The column is the backbone of a robot's lamp tower: it carries both shelves, and through them the lamps and covers. Origin in the middle of its lower end; x sideways, y to the rear, z up; mm.

- Foot plate below, 8 thick, with 9 mm holes at (0,±20).
- Head shelf above, 5 thick, with the same holes, its underside at z 675.
- Two steel angles carry the waist shelf. They bear on the front and rear faces, at y ±40, with M6 bolts right through at z 128 and 153. These holes set the shelf's height.
- Ballasts leave x ±28 free.
- A dozen or so cables climb alongside and need tying.
- Worst load: 100 N sideways at z 723, from any direction.
- 300 a year, indoors.

Slotted 40 × 80 mm profile in 6063-T6 fits the 80 mm between the angles, leaves 8 mm to each ballast, and has slots all round to which cables can be tied. It only needs sawing to 675 mm, drilling and tapping.

Its two core holes lie at y ±20, in line with the plates' holes. They are tapped M8, 22 mm deep, at both ends, so no brackets are needed there.

Sideways is the weak direction. The push gives 100 × 723 = 72 N m at the foot. A solid bar would have 42.7 cm⁴; less slots and hollows about 26 remain, so the stress is under 6 MPa and the top moves about 0.7 mm. The foot screws work harder: 72,300/20/2 = 1.8 kN each, which M8 carries easily.

The cross holes are 6.4 mm, close on M6, because they place the waist shelf.

The model, in CadQuery:

```python
"""Column."""

import cadquery as cq

wall = 3
neck_z = 412
deck_t = 5
neck_t = 8
neck_plate_z = neck_z - wall

column_w, column_l, column_tap = 40, 80, 22  # slotted profile 40 x 80, slot 8
column_slot = [(4.1, -1), (4.1, 4.3), (10, 4.3), (10, 7), (4.5, 12.3)]  # half widths and depths of a slot 8
column_core_d, column_cores, column_hollow = 6.8, [(0, -column_w / 2), (0, column_w / 2)], [(32, 12), (12, 22)]
column_z0 = neck_plate_z + neck_t
waist_z = 597
head_z = 1092
angle_bolts = (-22, -47)
angle_hole = 6.4  # close holes through the column and both angles set the waist shelf's height

column_h = head_z - column_z0

part = cq.Workplane("XY").rect(column_w, column_l).extrude(column_h).edges("|Z").fillet(3)

slot = (
    cq.Workplane("XY")
    .polyline([(side * w, depth - column_w / 2) for side in (1, -1) for w, depth in column_slot[::side]])
    .close()
    .extrude(column_h)
)
for x, y in column_cores:
    for turn in (90, -90, 0 if y < 0 else 180):
        part = part.cut(slot.rotate((0, 0, 0), (0, 0, 1), turn).translate((x, y, 0)))

for size in column_hollow:
    part = part.cut(cq.Workplane("XY").rect(*size).extrude(column_h))

# every corner inside the outline
inside = cq.selectors.BoxSelector(
    (0.1 - column_w / 2, 0.1 - column_l / 2, 0),
    (column_w / 2 - 0.1, column_l / 2 - 0.1, column_h),
)
part = part.edges("|Z").edges(inside).fillet(0.6)

part = part.cut(cq.Workplane("XY").pushPoints(column_cores).circle(column_core_d / 2).extrude(column_h))
for z in (0, column_h - column_tap):
    part = part.cut(
        cq.Workplane("XY").workplane(offset=z).pushPoints(column_cores).circle(8 / 2).extrude(column_tap)
    )
part = part.cut(
    cq.Workplane("XZ")
    .pushPoints([(0, waist_z - deck_t + z - column_z0) for z in angle_bolts])
    .circle(angle_hole / 2)
    .extrude(column_l, both=True)
)

result = part
```
